A pool robot is lifted, still full of water, by a bow-shaped handle that has to take 220 N at its middle and whose raised ends must house foam floats, each shut in from the side by a cover strip. Taking the pivot axis at the robot's middle as datum (x forward, y left, z up), it turns on two 16 mm pins at y = ±209.5 to ±213.8 that stand 6.6 degrees askew to it; the covers bring a 3.5 mm screw boss at x = -15, z = 148 and a 7 mm peg at x = -8, z = 48. It swings 107 degrees forward and 101 back over a body whose dome rises 63 mm above the axis, and when folded forward it must clear a front that lies 184 mm ahead of the axis at 60 mm below it. Sun, chlorine, wet hands; 30,000 a year.

ASA stands the sun, and moulding gives the frame, the float pockets and the grip in one shot. The opening between the arms is 209 mm high at the middle, which clears the body's front when folded.

The grip is 19 mm high and about 25 mm deep, in a gap of 128 mm between the floats, wide enough for a hand. Grooves from above and a core from below keep its walls thin. As a beam of 420 mm it sees about 25 MPa under 220 N (23 N m over some 900 mm³), a little over half of what ASA bears.

The arms are channels open outward, so floats and covers go in from the side. Each cover's screw passes from the arm's inner face, out of sight, and its peg is pressed into a socket.

A long bore would bind on a skewed pin. The eye therefore bears on a 1.5 mm land and flares at 8 degrees beyond it.

The part in CadQuery (millimetres):

```python
"""Handle."""

import math
import cadquery as cq

DRAFT = 0.6
CLEAR = {2.9: 3.3, 3.5: 3.9, 4.2: 4.6}
BOSS = {2.9: 6, 3.5: 7, 4.2: 8.4}
HANDLE_FRONT = [(13, 0), (11, 70), (9, 138), (6, 196), (1, 228), (-12, 250), (-38, 264), (-68, 271), (-90, 274)]
HANDLE_REAR = [(-15, 0), (-26, 35), (-33, 100), (-40, 162), (-53, 201), (-70, 228), (-87, 248), (-102, 265)]
HANDLE_ARCH = [(0, 209), (70, 205), (130, 196), (174, 183), (196, 168), (205.5, 140), (207.6, 105), (208.4, 70), (209.2, 20), (210, -30)]
HANDLE_TOP = 270.3  # a flat on each float, where the gate is trimmed
HANDLE_LEAN = 50  # the float's tip faces this far behind upright
HANDLE_RIM = [(231, -40), (231, 60), (231, 135), (227, 180), (213, 209), (181, 220), (140, 224), (90, 227), (40, 230)]  # y, and distance along the lean
HANDLE_CROWN = [(-110, 0), (-77, 0), (-44, 1), (-11, 5), (22, 13)]  # x, and how far the outer side falls in there
HANDLE_WALL = 3.6
HANDLE_WALL_RIM = 2
NOTCH_Y, NOTCH_FLARE = 64, (0.2, 0.25)  # half width at the grip; it widens to the rear and upward
GRIP_TOP, GRIP_REAR, GRIP_GROOVES = 228, -23, (-5.8, -11.8, -17.8)
HANDLE_SCREW, HANDLE_PEG = (-15, 148), (-8, 48)  # what holds a cover in its arm
COVER_TUCK = 225.7  # along the lean: a cover's tip is thinned to here and slides under a lip
EYE_Y, EYE_TOP, EYE_LAND, EYE_FLARE = 209.5, 213.8, 1.5, 8  # a short land and a flare let an eye stand askew on its pin
PIVOT_D = 16


def tan(degrees):
    return math.tan(math.radians(degrees))


def polar(r, degrees):
    return r * math.cos(math.radians(degrees)), r * math.sin(math.radians(degrees))


def flank(y):
    """A plane y out from the middle on the right side, facing outward; it is drawn on in x and z."""
    return cq.Workplane("XZ", origin=(0, -y, 0))


def both_sides(points):
    """An outline across the robot, from its half that starts on the middle line."""
    return [(-y, z) for y, z in points[:0:-1]] + list(points)


def shifted(points, by):
    """A run of points moved sideways, to its left."""
    line, n = [cq.Vector(*p) for p in points], len(points)
    ways = [(line[min(k + 1, n - 1)] - line[max(k - 1, 0)]).normalized() for k in range(n)]
    return [(p.x - by * w.y, p.y + by * w.x) for p, w in zip(line, ways)]


def boss(y, place, d, height, draft=DRAFT):
    """A round post of diameter d at its foot on the right flank, which narrows outward by its draft."""
    cone = cq.Solid.makeCone(d / 2, d / 2 - height * tan(draft), height)
    foot = cq.Plane((place[0], -y, place[1]), (1, 0, 0), (0, -1, 0))
    return cq.Workplane(obj=cone.moved(cq.Location(foot)))


def handle_side(y, inset):
    """The handle's side profile, which runs on past the float's tip."""
    front, rear = shifted(HANDLE_FRONT, inset), shifted(HANDLE_REAR, -inset)
    tip = (-1, inset - 14)
    return (
        flank(y)
        .spline(front, parameters=[0, 70, 140, 200, 236, 262, 292, 323, 345])
        .lineTo(*rear[-1])
        .spline(rear, parameters=[0, 36, 101, 166, 208, 244, 270, 293])
        .moveTo(*rear[0])
        .threePointArc(tip, front[0])
        .wire()
    )


def handle_rim():
    """The handle's outer sides and tips, crowned toward the front."""
    back, up = polar(1, 90 - HANDLE_LEAN)
    steps = [0.0]
    for a, b in zip(HANDLE_RIM, HANDLE_RIM[1:]):
        steps.append(steps[-1] + math.dist(a, b))

    def outline(x, fall):
        left = [(y * (1 - fall / HANDLE_RIM[0][0]), (along + x * back) / up) for y, along in HANDLE_RIM]
        right = [(-y, z) for y, z in left]
        return (
            cq.Workplane("YZ", origin=(x, 0, 0))
            .spline(left, parameters=steps)
            .lineTo(*right[-1])
            .spline(right, parameters=steps)
            .moveTo(*right[0])
            .lineTo(*left[0])
            .wire()
            .val()
        )

    return cq.Workplane(obj=cq.Solid.makeLoft([outline(x, fall) for x, fall in HANDLE_CROWN]))


def handle_window(grow=0.0):
    """The opening between the arms."""
    return cq.Workplane("YZ", origin=(-130, 0, 0)).spline(shifted(both_sides(HANDLE_ARCH), grow)).close().extrude(190)


def handle_notch(grow=0.0):
    """The gap between the two floats."""
    def outline(x):
        def half(z):
            return NOTCH_Y + grow * 1.05 + NOTCH_FLARE[0] * -x + NOTCH_FLARE[1] * (z - GRIP_TOP)

        corners = [(half(185), 185), (half(300), 300), (-half(300), 300), (-half(185), 185)]
        return cq.Wire.makePolygon([cq.Vector(x, y, z) for y, z in corners], close=True)

    return cq.Workplane(obj=cq.Solid.makeLoft([outline(-120), outline(30)], True))


def handle_pocket():
    """The room for the right float and its cover; it widens outward."""
    inner = handle_side(NOTCH_Y - 10, HANDLE_WALL).val()
    outer = handle_side(235, HANDLE_WALL_RIM).val()
    return cq.Workplane(obj=cq.Solid.makeLoft([inner, outer], True))


def handle_room():
    back, up = polar(1, 90 - HANDLE_LEAN)
    beyond = (
        cq.Workplane(cq.Plane((0, 0, 0), (0, 1, 0), (-back, 0, up)))
        .workplane(offset=COVER_TUCK)
        .box(600, 600, 300 - COVER_TUCK, centered=(True, True, False))
    )
    lip = handle_notch(7).intersect(beyond)
    room = handle_pocket().cut(handle_window(3)).cut(handle_notch(3).union(lip))
    return room.faces("%EXTRUSION").edges().fillet(1.5)


def arm_seat(z):
    """The flat under a screw's head in an arm's inner face; it runs out just below the head."""
    line = cq.Edge.makeLine(cq.Vector(0, 0, z - 4), cq.Vector(0, 300, z - 4))
    return round(line.intersect(handle_window().val()).Edges()[0].Length(), 1)


def handle_eye():
    """The boss round the right pivot, and the socket that the cover's peg is pressed into."""
    return (
        boss(EYE_Y + 1, (0, 0), PIVOT_D + 10, EYE_TOP - EYE_Y - 1)
        .union(boss(EYE_Y + 1, HANDLE_PEG, BOSS[3.5] + 4.2, 10))
        .cut(boss(200, HANDLE_PEG, BOSS[3.5] - 0.06, 50, -DRAFT))
    )


def handle_gap():
    """The notch between the floats, down to the ribbed grip."""
    saddle = (
        cq.Workplane("YZ", origin=(GRIP_REAR - 2, 0, GRIP_TOP + 30))
        .rect(2 * NOTCH_Y + 16, 60)
        .extrude(40)
        .edges("|X")
        .fillet(22)
    )
    rear = cq.Workplane("XY", origin=(GRIP_REAR - 20, 0, 170)).rect(39, 220).extrude(100, taper=-DRAFT)
    grooves = (
        cq.Workplane("XY", origin=(0, 0, 195))
        .pushPoints([(x, 0) for x in GRIP_GROOVES])
        .rect(2.6, 220)
        .extrude(70, taper=-DRAFT)
        .cut(handle_window(3))
    )
    grip = (
        cq.Workplane("YZ", origin=(GRIP_REAR - 2, 0, GRIP_TOP - 55 + 75 / 2))
        .rect(200, 75)
        .extrude(40)
        .cut(saddle)
        .cut(rear)
        .cut(grooves)
    )
    return handle_notch().cut(grip)


def grip_hollow():
    """The grip's front rib is cored from below"""
    return (
        cq.Workplane("XY", origin=(0.5, 0, 195))
        .rect(5.6, 2 * NOTCH_Y - 7.6)
        .transformed(offset=(-1.3 - 0.5, 0, GRIP_TOP - 2.4 - 195))
        .rect(1.2, 2 * NOTCH_Y - 8.3)
        .loft(ruled=True)
    )


def handle_seats():
    """The flats under the screws' heads."""
    return (
        flank(arm_seat(HANDLE_SCREW[1]))
        .center(HANDLE_SCREW[0], HANDLE_SCREW[1] - 5)
        .rect(7.6, 17.6)
        .extrude(-4)
        .edges("|Y")
        .fillet(3.7)
        .mirror("XZ", union=True)
    )


def handle_holes():
    """Pivot bore and screw hole of the right arm."""
    bore = boss(EYE_Y - 3, (0, 0), PIVOT_D + 0.4, 3 + EYE_LAND, -DRAFT)
    flare = boss(EYE_Y + EYE_LAND, (0, 0), PIVOT_D + 0.4 + 2 * (3 + EYE_LAND) * tan(DRAFT), EYE_TOP - EYE_Y - EYE_LAND, -EYE_FLARE)
    screw = flank(arm_seat(HANDLE_SCREW[1])).center(*HANDLE_SCREW).circle(CLEAR[3.5] / 2).extrude(5)
    return bore.union(flare).union(screw)


def make_handle():
    """Black frame: two hollow floats, a ribbed grip and two channel arms, open outward for the blue covers."""
    room = handle_room().cut(handle_eye()).union(handle_holes())
    below_top = cq.Workplane("XY", origin=(0, 0, -50)).box(600, 600, HANDLE_TOP + 50, centered=(True, True, False))
    return (
        handle_side(-260, 0)
        .extrude(520)
        .intersect(below_top)
        .intersect(handle_rim())
        .cut(handle_window().union(handle_seats()))
        .cut(handle_gap())
        .cut(grip_hollow())
        .cut(room.add(room.mirror("XZ")))
    )


result = make_handle()
```
